This case holds a wheel's gear train and swings by 24° as its suspension arm. One shape must serve both sides of the robot: 120,000 a year. Datum: motor axis at the case's inboard face; x toward the wheel axle, z outboard, mm.
- Motor: 24.4 can inboard of z 0, M3 screws at y ±8.5.
- Gear pins 2 × 16 at x 10.5, 21 and 34.2, from z 0.8, 2.7 and 6.25.
- Axle at x 48.6 with a 22.4 gear; its bush, 8 × 4 from z 5.05, takes 52 N.
- Cover closes at z 19.2, with 2.2 screws at (16.7, ±9.8) and (63.9, 0). It has 2.7 holes for pegs at (1.8, ±18.5).
- The chassis bears the arm in a 28.2 bore round the motor, z −3.15 to −0.45: 120 N.
- A spring hooks on at (1.8, 18.5), z 9.8, with about 14 N; on the other side of the robot, at y −18.5.
- Opposite the spring, across the long axis, the arm works a lift switch as the wheel drops. A cap of the cover, 4.5 inside, z 15.2–19.2, presses the switch and needs a core there.
- An upper stop presses the edge at x 45, z 0–3.5: 100 N.
- Hair and dust outside.

Making the case symmetrical about its long axis lets one mould serve left and right. Both edges carry a horn: the upper one takes the spring and the lower one works the lift switch, whichever side the case is on.

The case is injection moulded in ABS, with a 2 mm floor and 1.7 mm side walls. It is 27 mm wide, which leaves about 0.5 mm round the largest gear. A sleeve of 28 mm surrounds the motor and is the inboard pivot, so motor and pivot share an axis without another part.

Each gear pin is pressed into a seat of 1.97 mm over at most 2.8 mm. Above that the two longer seats open slightly and only steady the pin. The axle's bush sits in a rounded boss that rises from the floor.

The spring pulls near the middle of its horn. The peg at the far end has 0.2 mm of play in the cover, so at first the horn stands as a cantilever: 14 N at 7.2 mm gives up to 14 MPa at its 4.2 mm foot, more than suits a lasting load on ABS. This bends the peg aside by about 0.17 mm at once, and creep then brings it to rest on the cover. From there the cover takes a growing share, and the stress falls toward that of a simple beam: 14 N over 16.6 mm gives about 9 MPa, low enough for a lasting load. A web stiffens its foot.

CAD program (build123d, mm):

```python
"""Gear case."""

import math
from build123d import *

DRAFT = 0.6
COVE = 0.9
PILOT_S = 1.75
BOSS_S = 5
PIN = 2
PIN_TIGHT = 1.97
RADIUS = 160
WHEEL_MESHES = [(0.5, 12, 30), (0.5, 12, 30), (0.6, 12, 32), (0.6, 12, 36)]  # module, pinion, wheel: 50 to 1
WHEEL_LEVELS = [(2.3, 5.3), (5.8, 8.8), (9.3, 13.3), (13.8, 18.8)]  # where each wheel's teeth lie
GEAR_PIN_FEET = (0.8, 2.7, 6.25)
FIRST_GATE_R = 6.2
HORN_PEG = 2.3
GEAR_WEB = 1.7
SHAFTS = [sum(m * (a + b) / 2 for m, a, b in WHEEL_MESHES[:k]) for k in range(1, 5)]
ARM = SHAFTS[-1]
ARM_R = 13.5
ARM_FLOOR = 2
ARM_DEEP = 19.2
ARM_COVER = 20.8
SLEEVE_D = 28
HORN = 18.5
HORN_D = 4.2
HORN_SET = 1.8
ARM_SCREWS = [(16.7, 9.8), (16.7, -9.8), (ARM + 15.3, 0)]
TAIL_BUSH = 5.05
MOTOR_SCREW = 8.5


def lean(height, angle=DRAFT):
    return abs(height) * math.tan(math.radians(angle))


def shape(points, corner=0):
    """A closed outline. A point of four numbers is reached by an arc through its last two."""
    legs = zip(points, [*points[1:], points[0]])
    face = Face(Wire([Edge.make_three_point_arc(a[:2], b[2:], b[:2]) if len(b) == 4 else Edge.make_line(a[:2], b) for a, b in legs]))
    return face.fillet_2d(corner, face.vertices()) if corner else face


def rect(x0, x1, y0, y1, corner=0):
    return shape([(x0, y0), (x1, y0), (x1, y1), (x0, y1)], corner)


def plate(width, length, corner=0, at=(0, 0)):
    return rect(at[0] - width / 2, at[0] + width / 2, at[1] - length / 2, at[1] + length / 2, corner)


def slot(start, end, width):
    with BuildSketch() as sketch:
        SlotCenterPoint((Vector(start) + Vector(end)) / 2, end, width)
    return sketch.face()


def bar(start, end, width):
    side = (Vector(end) - Vector(start)).normalized().rotate(Axis.Z, 90) * width / 2
    return shape([tuple(p)[:2] for p in (Vector(start) - side, Vector(end) - side, Vector(end) + side, Vector(start) + side)])


def disc(d, at=(0, 0)):
    return Face(Wire.make_circle(d / 2, Plane((*at, 0))))


def drafted(face, z0, z1, draft=DRAFT):
    """The face raised or sunk from z0, where it is widest, to z1."""
    face, rise = face if face.normal_at().Z > 0 else -face, (0, 0, abs(z1 - z0))
    solid = Solid.extrude_taper(face, rise, draft) if draft else Solid.extrude(face, rise)
    return Pos(0, 0, z0) * (solid if (solid.center().Z > 0) == (z1 > z0) else solid.mirror(Plane.XY))


def level_edges(solid, z):
    return solid.edges().filter_by(lambda edge: all(abs((edge @ t).Z - z) < 0.005 for t in (0, 0.4, 1)))


def blended(face, z0, z1, draft=DRAFT, end=0, root=0):
    """As drafted, with its edges at z1 rounded (end), and a fillet to the face that it stands on at z0 (root)."""
    solid = drafted(face, z0, z1, draft)
    if end:
        solid = solid.fillet(end, level_edges(solid, z1))
    if root:
        ground = drafted(plate(4 * RADIUS, 4 * RADIUS), z0, 2 * z0 - z1, 0)
        standing = solid + ground
        solid = standing.fillet(root, level_edges(standing, z0).filter_by(lambda edge: edge.length < 4 * RADIUS - 1)) - ground
    return solid


def pad(faces, z0, z1, draft=DRAFT, on=Plane.XY, mode=Mode.ADD, **radii):
    add([on.location * blended(face, z0, z1, draft, **radii) for face in (faces if isinstance(faces, list) else [faces])], mode=mode)


def pocket(faces, z0, z1, draft=DRAFT, on=Plane.XY, **radii):
    pad(faces, z0, z1, draft, on, Mode.SUBTRACT, **radii)


def posts(points, d, z0, z1, draft=DRAFT, on=Plane.XY, mode=Mode.ADD):
    high = abs(z1 - z0)
    feet = [Plane((*p, z0), z_dir=(0, 0, z1 - z0)) for p in points]
    add([on.location * (Solid.make_cone(d / 2, d / 2 - lean(high, draft), high, foot) if draft else Solid.make_cylinder(d / 2, high, foot)) for foot in feet], mode=mode)


def holes(points, d, z0, z1, draft=DRAFT, on=Plane.XY):
    posts(points, d, z0, z1, draft, on, Mode.SUBTRACT)


def turned(section, arc=180, at=(0, 0)):
    """A section of (r, z) points turned about an upright axis, arc degrees each way from the front."""
    return Pos(*at) * Rot(0, 0, -90 - arc) * Solid.revolve(Plane.XZ * shape(section), 2 * arc, Axis.Z)


def turn(section, arc=180, mode=Mode.ADD):
    add(turned(section, arc), mode=mode)


CENTRE = [(0, 0)]
SIDES = (1, -1)


def horns():
    return [(HORN_SET, s * HORN) for s in SIDES]


def gate_groove(r, at, face, deep):
    return turned([(r - 1.3, face), (r + 1.3, face), (r + 0.8, face + deep), (r - 0.8, face + deep)], at=at)


pins = [(s, 0) for s in SHAFTS[:3]]
with BuildPart() as case:
    pad(slot((0, 0), (ARM, 0), 2 * ARM_R), 0, ARM_DEEP)
    pocket(slot((0, 0), (ARM, 0), 2 * ARM_R - 3.4), ARM_DEEP, ARM_FLOOR, end=COVE)
    holes([(0, s * MOTOR_SCREW) for s in SIDES], 5.9, ARM_FLOOR + COVE, ARM_FLOOR)  # seats for the motor's screws
    add(gate_groove(FIRST_GATE_R, pins[0], ARM_FLOOR, -0.4), mode=Mode.SUBTRACT)
    # the motor's sleeve is the inner pivot
    turn([(12.3 - COVE, 0), (12.3, -COVE, 12.3 - 0.29 * COVE, -0.29 * COVE), (12.4, -9), (SLEEVE_D / 2 - 0.1, -9), (SLEEVE_D / 2, -0.4), (15.5, -0.4), (15.5, 1.4), (12.3, 1.4)])
    holes(CENTRE, 6.6, ARM_FLOOR, 0, 0)
    holes([(0, s * MOTOR_SCREW) for s in SIDES], 3.2, ARM_FLOOR, 0, 0)
    # one horn takes the spring, the other works the lift switch
    pad([slot((HORN_SET, s * 15), (HORN_SET, s * HORN), 4.8) for s in SIDES], 0, 2.6)
    posts(horns(), HORN_D, 2.6, ARM_DEEP)
    pad([bar((HORN_SET, s * (ARM_R - 1)), (HORN_SET, s * (HORN - 1)), 2) for s in SIDES], 0, 8)
    posts(horns(), HORN_PEG, ARM_DEEP, ARM_COVER, 1.5)
    posts(ARM_SCREWS, BOSS_S - 0.2, 0, ARM_DEEP)
    holes(ARM_SCREWS, PILOT_S, ARM_DEEP, 10.4)
    holes(ARM_SCREWS, 2.4, 0, 9)
    for pin, foot, (_, high) in zip(pins, GEAR_PIN_FEET, WHEEL_LEVELS):
        top = high - GEAR_WEB - 0.15
        posts([pin], 4.6, ARM_FLOOR, top)
        holes([pin], PIN_TIGHT, foot + 2.8, foot, 0)
        if top > foot + 2.8:  # above its grip the seat only steadies the pin
            holes([pin], PIN_TIGHT + 2 * lean(top - foot - 2.8) + 0.002, top, foot + 2.8)
        holes([pin], PIN + 0.3, top, top - 0.3, 30)
        if foot > ARM_FLOOR:
            holes([pin], 2.2, 0, foot - 1.2, 1)
    pad(disc(11.2, (ARM, 0)), ARM_FLOOR, TAIL_BUSH + 4, 1.5, root=COVE)
    holes([(ARM, 0)], 8.8, TAIL_BUSH + 4, TAIL_BUSH + 2.8, 15)
    holes([(ARM, 0)], 7.94, TAIL_BUSH + 2.8, TAIL_BUSH, 0)
    holes([(ARM, 0)], 6.2, TAIL_BUSH, ARM_FLOOR, 2)

result = case.part
```
